- Closes the hinge pocket in a mower's console, keeps the lid's axle in place and stops the open lid at 115 degrees.
- Datum: the axle's axis, the pocket's middle and the console's top face; x forward, mm.
- Pocket: x −20.8 to 14.5, 73.6 wide at the top. Two narrow ribs at its rear, at y ±16, reach forward to x −17 and end 2.5 below the top.
- Axle: 3 mm rod, axis 6.5 below the top, in two open saddles at y ±23.6.
- Two posts for 2.9 mm screws at x 7.5, y ±16, ending 10 below the top.
- The lid's two arms, 5.4 wide at y ±32.3, swing beneath and come up against the front edge.
- A film, 30 x 68 x 0.3, must lie flush on top and hide the screws.
- Load: 20 N on the open lid, 133 from the axle.
- Rain and sun. One per mower, 20,000 a year.

The lid's arms meet the front edge about 14.5 mm from the axle, so 20 N at the lid becomes 20 x 133 / 14.5 = 183 N, prying the block upward. That load picks the material: glass-filled nylon.

The plate is 2.5 mm thick and fills the pocket with about 0.5 mm to spare at the sides and rear. Each arm pushes 16 mm outboard of a screw. If the full width shares the load, the plate sees about 54 MPa; I want that tested.

Two hollow columns reach down to the posts. The screw heads sink into them and bear on 2.5 mm floors, well below the film, which has a 0.3 mm recess of its own.

Two short ribs come down over the saddles and end at the top of the rod. They trap the axle without clips or snaps. All of it draws straight up and down, so the mould needs no slides.

The part in CadQuery (millimetres):

```python
"""Fixing block. Closes the hinge pocket, and holds the axle in its saddles.

Drawn where it sits in the mower: the brief's datum lies at x 58, y 19, z 236.
"""

import cadquery as cq

DRAFT = 1
CONSOLE_Z = 236
HINGE_POCKET, HINGE_POCKET_AT, HINGE_FLOOR = (35, 73), (55, 19), 204.5
HINGE_X = 58
HINGE_Z = 229.5
HINGE_PIN = (3, HINGE_POCKET[1])
SADDLES = [-4.6, 42.6]
BLOCK_SCREWS = [(65.5, 3), (65.5, 35)]
BLOCK_POST, LABEL = 226, (30, 68, 0.3)  # a film hides the fixing block's screws


def level(z, at=(0, 0)):
    """A level workplane at height z, its origin above at."""
    return cq.Workplane("XY", origin=(at[0], at[1], z))


def rounded(length, width, r):
    """A rectangle with rounded corners."""
    return cq.Sketch().rect(length, width).vertices().fillet(r)


under = CONSOLE_Z - 2.5
plate = (
    level(under, (HINGE_POCKET_AT[0] - 0.1, HINGE_POCKET_AT[1]))
    .placeSketch(rounded(HINGE_POCKET[0] - 0.6, HINGE_POCKET[1] - 0.4, 4))
    .extrude(CONSOLE_Z - under, taper=DRAFT)
)
posts = level(under + 1).pushPoints(BLOCK_SCREWS).circle(10.6 / 2).extrude(BLOCK_POST - (under + 1), taper=1)

heads = level(CONSOLE_Z + 1).pushPoints(BLOCK_SCREWS).circle(6.6 / 2).extrude(BLOCK_POST + 2.5 - (CONSOLE_Z + 1), taper=1)
shanks = level(CONSOLE_Z).pushPoints(BLOCK_SCREWS).circle(3.2 / 2).extrude(HINGE_FLOOR - CONSOLE_Z)
label = (
    level(CONSOLE_Z - LABEL[2], HINGE_POCKET_AT)
    .placeSketch(rounded(LABEL[0] + 2 * 0.2, LABEL[1] + 2 * 0.2, 3 + 0.2))
    .extrude(LABEL[2] + 1, taper=-5)
)

ribs = (
    level(under + 1)
    .pushPoints([(HINGE_X, y) for y in SADDLES])
    .rect(6, 2)
    .extrude(HINGE_Z + HINGE_PIN[0] / 2 - (under + 1), taper=0.6)
)

result = plate.union(posts).cut(heads).cut(shanks).cut(label).union(ribs)
```
